This is the underside of a 400 g driven floor toy, 100,000 a year, which must survive a child's 50 N push and 70 N pull. From the rear axle (x, nose negative), the middle plane (y) and the seam with the upper shell (z), it meets: shell bosses at (-98.8, ±14.5, 0) and (29.8, ±24.5, 6); drive housing feet at (±20, 0, -23); axle tubes 6.6 mm across at x 0, z -8, reaching y ±33.5 and lowered in from above; tyres of radius 31 from y ±34.5; three AA cells (14.5 by 50.5 at most) centred at x -64.25, pitch 14.8, loaded from below behind a door, which hooks in at its front end by two 6 mm wide tabs at y ±6.8 and closes with an M2.5 screw at (-29.5, 0); side pods, whose tabs land at x -85 and -58, y ±18.5, z -2.05, and whose 1.8 mm plates hang at x -71.5, z -21, y ±27 to ±28.8; a 28 mm speaker facing down at x 0, y 0; and a slide switch at (-30.5, -19.5).

Nearly everything hangs on this piece, so I make it one ABS tub with 1.8 mm walls, moulded with underside and battery bay in one half and the inside in the other.

The walls beside the wheels stand at 33.2 mm, 1.3 mm from the tyres. Each has a 7 mm slot for the axle tube, open at the top, so the finished drive drops straight in. The slot's edges lean 4 degrees, so the mould halves can shut there without a slide.

The bay is 57 mm long and 44.6 wide at its roof, which leaves 0.25 mm beside the outer cells at their largest. The extra length takes contacts and springs, held in T-slots at both ends.

Each pod plate drops behind the lip of a 13 mm wide hook, and two bosses above take its tabs. Screws for shell and drive come up through 5.5 mm wells. The speaker sits in a round well over nineteen 2 mm holes.

CAD program (FreeCAD, mm):

```python
"""Chassis."""

import math
import FreeCAD as App
import Part
from FreeCAD import Vector

WHEEL_R = 31
AXLE_Z = -8
DRAFT = 1
SHUT_OFF = 4  # the lean of a window's edges, where the mould's halves shut on each other
WALL, THIN = 1.8, 1.5  # body mouldings, small mouldings
COVE = 0.8
SMALL = dict(d=2.2, length=6.5, head=4.2, high=1.83, pilot=1.75, hole=2.5, boss=4.6, well=4.8)
LARGE = dict(d=2.6, length=8, head=4.9, high=2.16, pilot=2.05, hole=2.9, boss=5.4, well=5.5)
NOSE_X = -106
ARCH_Y = 47
TRIM_HALF = 35.5
TRIM_X = 40.3
POD_IN = 27
POD_TABS, TAB_WIDE, TAB_T, TAB_SCREW_Y = (-85, -58), 8, 2, 18.5
HOOK_X, HOOK_Z, HOOK_WIDE, HOOK_T, HOOK_OUT = -71.5, -21, 13, 2.5, 31.2  # on the chassis, below each pod's tabs
BOX_FEET_X = 20
BOX_FEET_Z = -15
FLOOR_Z, TUB_HALF, BILGE_R, HEEL_R, GUARD_DROP = -27, 33.2, 7, 13, 14
BODY_SCREWS = [(-98.8, -14.5, 0), (-98.8, 14.5, 0), (29.8, -24.5, 6), (29.8, 24.5, 6)]  # x, y, top of the tower
NOSE_NOTCH_Z = -13  # the wall ahead of the front wells ends here, 1.1 thick
CELL_PITCH = 14.8
CELL_Z = -16.7
BAY_X, BAY_LONG, BAY_HALF, BAY_TOP = -64.25, 57, 22.3, -9.1
DOOR_SCREW, DOOR_EAR_Z, DOOR_EAR_END = (-29.5, 0), -21.6, -25.4  # the door's ribs stand as high as its ear
DOOR_RIB = 1.4
DOOR_EAR_WIDE = CELL_PITCH + DOOR_RIB
DOOR_GATE_X, GATE_ROOM = -48, 0.7  # the gate on the door's right edge, and the room for a gate's stub
DOOR_TABS = (-6.8, 6.8)
DOOR_TAB_WIDE = 6
DOOR_TAB_T = 2
BOLT_D = 2.5
INSERT_D = 3.5
INSERT_LONG = 4
KEEPER_T = 0.5
CONTACT_WIDE = 11
TAG_WIDE = 3
TAG_OFF = 2.2
TOE_Z = -6.2
TOE_GROOVE = 0.65
SLOT_DEEP, LIP_HIGH, LIP_LAND, LIP_Z, LIP_RAMP = 0.7, 2.2, 1.2, CELL_Z - 2, 30  # the contacts' T-slots, and the lead-in of their lips
SWITCH, SWITCH_HOLES, SWITCH_TRAVEL = (-30.5, -19.5, -19.4), 15, 3  # slide switch SS12F15
SPEAKER_D = 28
SPEAKER_HIGH = 4.8
SPEAKER_Z = -29.6
CLAMP_Y = 17.6


def step(point, length, angle):
    return point[0] + length * math.cos(math.radians(angle)), point[1] + length * math.sin(math.radians(angle))


def level(z):
    return App.Placement(Vector(0, 0, z), App.Rotation())


def left(y):
    """The upright plane y to the left of the middle: it is sketched in x and z, and faces left."""
    return App.Placement(Vector(0, -y, 0), App.Rotation(Vector(1, 0, 0), 90))


def across(x):
    return App.Placement(Vector(x, 0, 0), App.Rotation(Vector(1, 1, 1), 120))


def posts(plane, spots, d, height, taper=DRAFT):
    """Round posts or cored holes, d across on the plane. They narrow away from it by the taper; a negative height runs backward."""
    end = d / 2 - abs(height) * math.tan(math.radians(taper))
    along = plane.Rotation.multVec(Vector(0, 0, math.copysign(1, height)))
    solids = []
    for x, y in spots:
        base = plane.multVec(Vector(x, y, 0))
        if taper:
            solids.append(Part.makeCone(d / 2, end, abs(height), base, along))
        else:
            solids.append(Part.makeCylinder(d / 2, abs(height), base, along))
    return solids


def holes(plane, spots, d, depth, lead=0.3):
    """Straight cored holes with a lead-in."""
    solids = posts(plane, spots, d, depth, 0)
    if lead:
        solids += posts(plane, spots, d + 2 * lead, math.copysign(1.2 * lead, depth), 45)
    return solids


def outline(plane, points, radius=0):
    """A polygon on the plane, its corners rounded; a list gives each corner its own radius."""
    corners = [plane.multVec(Vector(u, v, 0)) for u, v in points]
    count = len(corners)
    radii = radius if isinstance(radius, list) else [radius] * count
    bends = []
    for i, (corner, r) in enumerate(zip(corners, radii)):
        if not r:
            bends.append([corner])
            continue
        back = (corners[i - 1] - corner).normalize()
        ahead = (corners[(i + 1) % count] - corner).normalize()
        half = back.getAngle(ahead) / 2
        reach = r / math.tan(half)
        middle = corner + (back + ahead).normalize() * (r / math.sin(half) - r)
        bends.append([corner + back * reach, middle, corner + ahead * reach])
    edges = []
    for i, bend in enumerate(bends):
        if len(bend) == 3:
            edges.append(Part.Arc(*bend).toShape())
        edges.append(Part.LineSegment(bend[-1], bends[(i + 1) % count][0]).toShape())
    return Part.Wire(edges)


def loft(wires):
    return Part.makeLoft(wires, True, True)


def prism(plane, points, start, end, radius=0):
    """An outline carried from start to end along the plane's normal."""
    face = Part.Face(outline(plane * level(start), points, radius))
    return face.extrude(plane.Rotation.multVec(Vector(0, 0, end - start)))


def rectangle(plane, spot, long, wide, radius=0):
    x, y = spot
    u, v = long / 2, wide / 2
    return outline(plane, [(x - u, y - v), (x + u, y - v), (x + u, y + v), (x - u, y + v)], radius)


def blocks(plane, spots, long, wide, height, radius=0, taper=DRAFT):
    """Drafted ribs, pads or pockets, sized on the plane like posts."""
    less = abs(height) * math.tan(math.radians(taper))
    top_radius = max(radius - less, 0.2) if radius else 0
    solids = []
    for spot in spots:
        foot = rectangle(plane, spot, long, wide, radius)
        top = rectangle(plane * level(height), spot, long - 2 * less, wide - 2 * less, top_radius)
        solids.append(loft([foot, top]))
    return solids


def middle_of(edge):
    return edge.valueAt(edge.getParameterByLength(edge.Length / 2))


def creases(solid):
    """The edges at which a solid's faces meet at an angle."""
    def kinked(edge):
        point = middle_of(edge)
        faces = [face for face in solid.Faces if any(other.isSame(edge) for other in face.Edges)]
        first, *others = [face.normalAt(*face.Surface.parameter(point)) for face in faces]
        return any(abs(first.dot(other)) < math.cos(math.radians(20)) for other in others)
    return [edge for edge in solid.Edges if kinked(edge)]


def both_sides(points):
    """Half an outline (u, v) and its mirror image across v = 0."""
    return [*points, *[(u, -v) for u, v in reversed(points)]]


def tub(wall):
    """The chassis as one solid, or the room inside it."""
    floor, lean = FLOOR_Z + wall, math.tan(math.radians(DRAFT))
    plans = []
    for z in (floor, 0):
        nose, tail, less = NOSE_X - 0.25 * z + wall, TRIM_X + 0.1 * z - wall, wall - lean * z
        plans.append(outline(level(z), both_sides([(nose, 24.1 - less), (-40.3 + less, 25.7 - less), (-38 + less, 37 - less), (tail, 37 - less)]), 2))
    body = loft(plans)
    top, bottom = TUB_HALF - wall + lean, TUB_HALF - wall + lean * (floor - 0.5)
    bilge = [(-top, 1), (-bottom, floor - 0.5), (bottom, floor - 0.5), (top, 1)]
    body = body.common(prism(across(0), bilge, -110, 110, [0, BILGE_R - wall, BILGE_R - wall, 0]))
    # The heel is rounded
    heel = [(-120, floor - 0.5), (TRIM_X - 2 - wall, floor - 0.5), (TRIM_X + 1 - wall, 1), (-120, 1)]
    return body.common(prism(left(0), heel, -40, 40, [0, HEEL_R - wall, 0, 0]))


def contact_places():
    """Each battery contact: the end of the bay (1 is the rear), its middle, and its width."""
    return [(end, end * y, wide) for end in (1, -1) for y, wide in ((-CELL_PITCH, CONTACT_WIDE), (CELL_PITCH / 2, CONTACT_WIDE + CELL_PITCH))]


def roof_slots():
    """Where the contacts' tabs and tags pass the bay's roof: the middle of each slot, and its width."""
    spots = {CONTACT_WIDE: [(0, 2 * TAG_OFF + TAG_WIDE)], CONTACT_WIDE + CELL_PITCH: [(u, TAG_WIDE) for u in BRIDGE_PIPS]}
    return [((BAY_X + end * (BAY_LONG / 2 - 0.5), y + u), long + 0.6) for end, y, wide in contact_places() for u, long in spots[wide]]


def axle_slots(reach=40):
    mouth = 3.5 + (26 - AXLE_Z) * math.tan(math.radians(SHUT_OFF))
    y = TUB_HALF - WALL - 0.8
    start, end = Vector(-3.5, y, AXLE_Z), Vector(3.5, y, AXLE_Z)
    arc = Part.Arc(start, Vector(0, y, AXLE_Z - 3.5), end).toShape()
    sides = Part.makePolygon([end, Vector(mouth, y, 26), Vector(-mouth, y, 26), start])
    slot = Part.Face(Part.Wire([arc, *sides.Edges])).extrude(Vector(0, reach - TUB_HALF, 0))
    return [slot, slot.mirror(Vector(0, 0, 0), Vector(0, 1, 0))]


def tab_notches(reach=30):
    return blocks(level(-TAB_T - 0.05), [(x, s * (reach + 21.5) / 2) for x in POD_TABS for s in (-1, 1)], TAB_WIDE + 0.2, reach - 21.5, 3, 0, -SHUT_OFF)


def hook_strips():
    """The flats that rise from the pods' hooks to the seam and let the core reach them."""
    flare = (HOOK_T - HOOK_Z) * math.tan(math.radians(SHUT_OFF))
    ends = ((HOOK_Z - HOOK_T, HOOK_WIDE / 2 + 0.5, 25.6), (0, HOOK_WIDE / 2 + 0.5 + flare, 25.3))
    strips = []
    for s in (-1, 1):
        strips.append(loft([outline(level(z), [(HOOK_X + u, s * y) for y, u in both_sides([(23.6, half), (out, half)])]) for z, half, out in ends]))
    return strips


def door_windows():
    return blocks(level(FLOOR_Z), [(BAY_X - BAY_LONG / 2 - 0.9, y) for y in DOOR_TABS], 2.9, DOOR_TAB_WIDE + 1.1, WALL + DOOR_TAB_T + 0.5, 0, SHUT_OFF)


BRIDGE_PIPS = [-CELL_PITCH / 2, CELL_PITCH / 2]

floor, rear, front = FLOOR_Z + WALL, BAY_X + BAY_LONG / 2, BAY_X - BAY_LONG / 2
roof, ear = BAY_TOP + THIN, DOOR_EAR_Z + KEEPER_T
feet, feet_z = [(s * BOX_FEET_X, 0) for s in (-1, 1)], BOX_FEET_Z + AXLE_Z
clamps = [(0, -CLAMP_Y), (0, CLAMP_Y)]
tab_screws = [(x, s * TAB_SCREW_Y) for x in POD_TABS for s in (-1, 1)]
switch_screws = [(SWITCH[0], SWITCH[1] + s * SWITCH_HOLES / 2) for s in (-1, 1)]

room = tub(WALL)
# Battery bay, screw towers and pedestals
room = room.cut(blocks(level(roof), [(BAY_X, 0)], BAY_LONG + 2 * THIN, 2 * (BAY_HALF + THIN + 0.3), floor - roof, 1, -0.5))
room = room.makeFillet(COVE, [e for e in creases(room) if middle_of(e).z < -1])
for x, y, top in BODY_SCREWS:
    room = room.cut(posts(level(top), [(x, y)], LARGE["well"] + 2.5, floor - top, -0.5))
room = room.cut(blocks(level(roof), [(front - THIN - 0.9, y) for x, y, top in BODY_SCREWS[:2]], 2.2, 5.6, floor - roof, 0, -0.5))
room = room.cut(blocks(level(NOSE_NOTCH_Z + WALL), [(x - 3, y) for x, y, top in BODY_SCREWS[:2]], 6, LARGE["well"] + 3.1, floor - NOSE_NOTCH_Z - WALL, 0, -0.5))
room = room.cut(blocks(level(FLOOR_Z + 6.5), [(x + 5, y) for x, y, top in BODY_SCREWS[2:]], 10, LARGE["well"] + 3.1, -5.5, 0, -0.5))
room = room.cut(posts(level(feet_z), feet, LARGE["well"] + 2.7, floor - feet_z, -DRAFT))
room = room.cut(blocks(level(ear + THIN), [(DOOR_EAR_END + 1.9 - 8, 0)], 16, DOOR_EAR_WIDE + 0.4 + 2 * THIN, floor - ear - THIN, 4.5, -DRAFT))

chassis = tub(0)
# The mudguards carry the wheel arches on below the seam
for s in (-1, 1):
    top = [(32.4, 32), (TRIM_X, 32), (TRIM_X, TRIM_HALF), (36.6, 38), (35.8, 44.5), (34.2, ARCH_Y), (32.4, ARCH_Y)]
    tip = [(33, 31), (TRIM_X - 1.6, 31), (TRIM_X - 1.6, 33.5), (35, 35), (34.5, 44), (34, ARCH_Y - 0.5), (33, ARCH_Y - 0.5)]
    chassis = chassis.fuse(loft([outline(level(z), [(x, s * y) for x, y in plan]) for z, plan in ((0, top), (-GUARD_DROP, tip))]))
    chassis = chassis.cut(blocks(level(0), [(35.6, s * 34.1)], 3.6, 1.8, -7, 0.6, 2))
    # A ledge closes the shell's flare behind the pod
    chassis = chassis.fuse(prism(level(0), [(-46, s * 25), (-39, s * 25), (-38.5, s * 32.5), (-40, s * 32.5), (-46, s * 26.3)], -THIN, 0))
# A flat for the gate
chassis = chassis.fuse(blocks(level(0), [(TRIM_X - 0.5, 0)], 1, 8, -1.5, 0, 0))
chassis = chassis.cut(room)
# Walls behind the wheels
wheel = posts(left(-40), [(0, AXLE_Z)], 2 * WHEEL_R, 80, 0)[0]
for s in (-1, 1):
    wall = prism(across(0), [(s * (TUB_HALF - WALL), 0), (s * TUB_HALF, 0), (s * (TUB_HALF - 0.3), 24), (s * (TUB_HALF - WALL + 0.3), 24)], -35, 35)
    chassis = chassis.fuse(wall.common(wheel))
chassis = chassis.cut(axle_slots())
# Towers above the seam, and ribs that locate the shell's rim
for x, y, top in BODY_SCREWS:
    if top > 0:
        chassis = chassis.fuse(posts(level(top), [(x, y)], LARGE["well"] + 2.5, -top, -0.5))
chassis = chassis.fuse(blocks(level(2), [(-71.5, s * 21.4) for s in (-1, 1)], 1.2, 2.6, -2, 0, -0.5))
chassis = chassis.fuse(blocks(level(0), [(-71.5, s * 22) for s in (-1, 1)], 1.3, 3.9, roof, 0, -0.5))

# The bay for three AA cells, with T-slots for the contacts. Their lips keep a reversed cell off the plus pip
bay = blocks(level(BAY_TOP), [(BAY_X, 0)], BAY_LONG, 2 * BAY_HALF, FLOOR_Z - BAY_TOP, 0, -0.5)[0]
bay = bay.makeFillet(COVE, [e for e in bay.Edges if e.CenterOfMass.z > BAY_TOP - 0.01 and abs(e.CenterOfMass.y) > 1])
ramp = LIP_Z - (LIP_HIGH - LIP_LAND) / math.tan(math.radians(LIP_RAMP))
for end in (-1, 1):
    lip = [(-1, BAY_TOP), (LIP_HIGH, BAY_TOP), (LIP_HIGH - 0.1, LIP_Z), (LIP_LAND, ramp), (-1, ramp)]
    lips = prism(left(0), [(BAY_X + end * (BAY_LONG / 2 - u), z) for u, z in lip], -BAY_HALF - 1, BAY_HALF + 1)
    for side, y, wide in contact_places():
        if side == end:
            lips = lips.cut(blocks(level(BAY_TOP), [(BAY_X + end * BAY_LONG / 2, y)], 2 * SLOT_DEEP, wide + 0.1, ramp - BAY_TOP, 0, -0.5))
            lips = lips.cut(blocks(level(BAY_TOP), [(BAY_X + end * BAY_LONG / 2, y)], 6, wide - 2.4, ramp - BAY_TOP, 0, -0.5))
    bay = bay.cut(lips)
bay = bay.cut(blocks(level(BAY_TOP), [(BAY_X, s * CELL_PITCH / 2) for s in (-1, 1)], 36, 1.3, -3.5, 0, 2))
# The pocket for the door's ear, and the grooves for the contacts' toes
bay = bay.fuse(blocks(level(ear), [(DOOR_EAR_END + 0.2 - 8, 0)], 16, DOOR_EAR_WIDE + 0.4, FLOOR_Z - ear, 3.2, -DRAFT))
toes = [(x, k * CELL_PITCH) for x in (front, rear) for k in (-1, 0, 1)]
bay = bay.fuse(blocks(level(CELL_Z + TOE_Z + 0.4), toes, 2 * TOE_GROOVE, TAG_WIDE + 0.4, FLOOR_Z - CELL_Z - TOE_Z - 0.4, 0, -0.5))
chassis = chassis.cut(bay)
# A notch in the bay's mouth clears the door's gate
chassis = chassis.cut(blocks(level(FLOOR_Z), [(DOOR_GATE_X, BAY_HALF)], 5, 2 * GATE_ROOM + 0.2, WALL))
for spot, wide in roof_slots():
    chassis = chassis.cut(blocks(level(BAY_TOP), [spot], 1, wide, THIN, 0, 0))
# Windows for the door's tabs, and the boss for its screw's insert
chassis = chassis.cut(door_windows())
chassis = chassis.fuse(posts(level(ear + THIN), [DOOR_SCREW], 2 * INSERT_D, INSERT_LONG + 1))
chassis = chassis.cut(holes(level(ear), [DOOR_SCREW], INSERT_D, INSERT_LONG, 0))
chassis = chassis.cut(holes(level(ear + INSERT_LONG), [DOOR_SCREW], BOLT_D + 0.4, 1.3, 0))
# Screw wells
for x, y, top in [*BODY_SCREWS, *[(x, y, feet_z) for x, y in feet]]:
    chassis = chassis.cut(posts(level(top - WALL), [(x, y)], LARGE["well"], FLOOR_Z - top, -0.5))
    chassis = chassis.cut(holes(level(top), [(x, y)], LARGE["hole"], -WALL, 0))
# The front wells open through the sloping nose as square-topped notches, which leave no feather edge
chassis = chassis.cut(blocks(level(NOSE_NOTCH_Z), [(x - 3, y) for x, y, top in BODY_SCREWS[:2]], 6, LARGE["well"] + 0.3, FLOOR_Z - NOSE_NOTCH_Z, 0, -0.5))
# Hooks for the pods, and tied bosses and notches for their tabs
chassis = chassis.fuse(hook_strips())
for s in (-1, 1):
    hook = blocks(level(HOOK_Z - HOOK_T), [(HOOK_X, s * (HOOK_OUT + 25) / 2)], HOOK_WIDE, HOOK_OUT - 25, 2 * HOOK_T)[0]
    hook = hook.cut(blocks(level(HOOK_Z), [(HOOK_X, s * (POD_IN + WALL / 2))], HOOK_WIDE + 1, WALL + 0.3, HOOK_T, 0, -3))
    hook = hook.cut(blocks(level(HOOK_Z), [(HOOK_X, s * (POD_IN - 1))], HOOK_WIDE - 4, 3, HOOK_T, 0, -DRAFT))
    chassis = chassis.fuse(hook)
chassis = chassis.fuse(posts(level(-TAB_T - 0.05), tab_screws, SMALL["boss"], roof + TAB_T + 0.05, -DRAFT))
chassis = chassis.fuse(blocks(level(-TAB_T - 0.05), [(x, math.copysign(TAB_SCREW_Y + 3.4, y)) for x, y in tab_screws], 1.4, 3.6, roof + TAB_T + 0.05, 0, -DRAFT))
chassis = chassis.cut(holes(level(-TAB_T - 0.05), tab_screws, SMALL["pilot"], -5.5))
chassis = chassis.cut(tab_notches())
# Switch
chassis = chassis.fuse(posts(level(SWITCH[2]), switch_screws, SMALL["boss"], floor - SWITCH[2] - 0.5, -DRAFT))
chassis = chassis.cut(holes(level(SWITCH[2]), switch_screws, SMALL["pilot"], -6.6))
chassis = chassis.cut(blocks(level(floor + 0.1), [SWITCH[:2]], 3.6, 3.6 + SWITCH_TRAVEL, -WALL - 0.1, 0.5, -5))
# Speaker well with sound holes
well = SPEAKER_Z - 0.7
chassis = chassis.fuse(posts(level(FLOOR_Z), [(0, 0)], SPEAKER_D + 4.2, well - THIN - FLOOR_Z, 4))
chassis = chassis.fuse(posts(level(FLOOR_Z), clamps, SMALL["boss"], well - 0.9 - FLOOR_Z, 2))
chassis = chassis.fuse(posts(level(floor), clamps, SMALL["boss"], SPEAKER_Z + SPEAKER_HIGH - floor, 0))
chassis = chassis.cut(posts(level(SPEAKER_Z), [(0, 0)], SPEAKER_D + 0.2, floor - SPEAKER_Z, -2))
chassis = chassis.cut(posts(level(SPEAKER_Z), [(0, 0)], SPEAKER_D - 2.4, well - SPEAKER_Z, 0))
chassis = chassis.cut(holes(level(SPEAKER_Z + SPEAKER_HIGH), clamps, SMALL["pilot"], -5.5))
chassis = chassis.cut(holes(level(well), [(0, 0), *[step((0, 0), r, 360 * k / n) for r, n in ((4.8, 6), (9.6, 12)) for k in range(n)]], 2, -THIN, 0))

result = chassis.removeSplitter()
Part.show(result)
```
